- Closes a small air cylinder and takes its supply fitting. Datum: the face toward the piston; heights run outward.
- Bore 8.4 mm up to height 0.2, narrowing to 8 mm at 0.55; 8 mm from there up to 2.0, then a 30° cone to 8.5 mm; the cylinder's end face is at 4.1 and nothing may pass it
- Held by a 0.5 mm wire ring, centre height 3.15, in a groove 8.85 across and only 0.175 deep; it is open over 100°, and its ends turn inward to 3.5 mm from the axis
- The ring is fitted with the cap pushed 0.2 mm deeper
- Notch in the housing, in the middle of the ring's gap: 2.6 wide, reaching 6.6 from the axis, from height 2.75
- O-ring 6.4 × 1
- Rubber stop ring 5 mm across, 1.8 thick, to stand 0.9 proud
- M3 fitting, 0.5 N m; 0.7 MPa, so 35 N outward
- 10,000 a year

The cap is round but for its outer end, so it is turned and tapped from 6061-T6 bar; one milling cut leaves the boss and key. It is then anodised.

The O-ring groove leaves 0.8 mm for a 1 mm cord, a squeeze of a fifth. Behind it the cap widens to 8.4 mm over a cone that stops 0.2 mm short of the bore's cone: that is the float for fitting the ring.

The wire's groove is shallow, so the rim has a 0.33 mm chamfer. Outward pressure then wedges the wire into the groove.

A fitting's 0.5 N m would spin a round cap. The key, 2.4 mm wide and reaching 5.4 mm, takes it as about 104 N on 1 mm² of flank.

The 5.6 mm boss clears the wire's ends and gives the M3 thread 3.2 mm of length. The stop ring presses into a 4.7 mm seat with a 5.1 mm undercut.

The part in build123d (millimetres):

```python
"""Ported cap."""

import math
from build123d import *

LEAD_IN = 0.3
RAMP_ANGLE = 30  # of every cone that a seal passes
DRILL_POINT = 118
M3 = (3, 0.5, 2.5)
BODY_L = 36
BORE_D = 8
MOUTH_X = 15.9
CAP_X, CAP_FLOAT = 13.9, 0.2  # a cap is pushed so much deeper, onto the mouth's cone, while its clip goes in
CAP_D, CAP_SPIGOT_D, CAP_T, CAP_LAND = 8.4, 7.9, 3.1, 0.55
CAP_WEDGE, WEDGE_ARC = 0.33, 280  # this chamfer presses the clip into its groove; it runs out beside a key
GASKET_BORE = 6.4
GASKET_GROOVE_W = 1.3
BOSS_D, BOSS_FLATS, PORT_MOUTH = 5.6, 5, 3.2  # port M3 x 0.5
KEY_W, KEY_REACH, KEY_R = 2.4, 5.4, 1  # holds the cap against the 0.5 N m of a fitting
DAMPER_SEAT_D, DAMPER_SEAT_DEPTH = 4.7, 0.9
DAMPER_RING_D, DAMPER_RING_W = 5.1, 0.5  # the damper swells into this undercut
BOSS_TOP = BODY_L / 2 - CAP_X


def ramp(d):
    """The length of the cone from the cylinder's bore to diameter d."""
    return (d - BORE_D) / 2 / math.tan(math.radians(RAMP_ANGLE))


CAP_CONE = [(d, MOUTH_X + CAP_FLOAT + ramp(d) - CAP_X) for d in (CAP_SPIGOT_D, CAP_D)]  # (diameter, height) where it begins and ends


def point_length(d):
    return d / 2 / math.tan(math.radians(DRILL_POINT / 2))


class SteppedHole(BasePartObject):
    """A hole down from the work plane in steps of (diameter, depth), with a 90 degree mouth and a drill point."""

    def __init__(self, *steps, mouth=None, flat=False):
        first_d, (last_d, last_depth) = steps[0][0], steps[-1]
        outline = [(0, 0), (mouth / 2, 0), (first_d / 2, (mouth - first_d) / 2)] if mouth else [(0, 0), (first_d / 2, 0)]
        for (d, depth), (next_d, _) in zip(steps, steps[1:]):
            outline += [(d / 2, depth), (next_d / 2, depth)]
        outline += [(last_d / 2, last_depth), (0, last_depth + (0 if flat else point_length(last_d)))]
        section = Face(Wire.make_polygon([(r, 0, -depth) for r, depth in outline]))
        super().__init__(Solid.revolve(section, 360, Axis.Z), mode=Mode.SUBTRACT)


def cap_section():
    """Half the section of the cap's round part; z = 0 faces the piston."""
    with BuildSketch(Plane.XZ) as section:
        Polygon((0, 0), (CAP_SPIGOT_D / 2, 0), *[(d / 2, z) for d, z in CAP_CONE], (CAP_D / 2, CAP_T), (0, CAP_T), align=None)
        chamfer(section.vertices().sort_by_distance((CAP_SPIGOT_D / 2, 0, 0))[0], LEAD_IN)
        with Locations((GASKET_BORE / 2, CAP_LAND)):
            Rectangle(CAP_D, GASKET_GROOVE_W, align=Align.MIN, mode=Mode.SUBTRACT)
        Rectangle(DAMPER_SEAT_D / 2, DAMPER_SEAT_DEPTH, align=Align.MIN, mode=Mode.SUBTRACT)
        with Locations((0, DAMPER_SEAT_DEPTH)):
            Rectangle(DAMPER_RING_D / 2, DAMPER_RING_W, align=(Align.MIN, Align.MAX), mode=Mode.SUBTRACT)
    return section.sketch


with BuildPart() as cap:
    revolve(cap_section(), axis=Axis.Z)
    with BuildSketch(Plane.XZ.rotated((0, 0, 180 - WEDGE_ARC / 2))):
        Polygon((CAP_D / 2, CAP_T - CAP_WEDGE), (CAP_D / 2, CAP_T), (CAP_D / 2 - CAP_WEDGE, CAP_T), align=None)
    revolve(axis=Axis.Z, revolution_arc=WEDGE_ARC, mode=Mode.SUBTRACT)
    with BuildSketch(Plane.XY.offset(CAP_T)) as boss:
        Circle(BOSS_D / 2)
        Rectangle(BOSS_D, BOSS_FLATS, mode=Mode.INTERSECT)
        Rectangle(KEY_REACH, KEY_W, align=(Align.MIN, Align.CENTER))
        fillet(boss.vertices().sort_by_distance((BOSS_D / 2, 0, 0))[:2], KEY_R)
        Circle(KEY_REACH, mode=Mode.INTERSECT)
    extrude(amount=BOSS_TOP - CAP_T)
    with Locations((0, 0, BOSS_TOP)):
        SteppedHole((M3[0], BOSS_TOP), mouth=PORT_MOUTH, flat=True)

result = cap.part
```
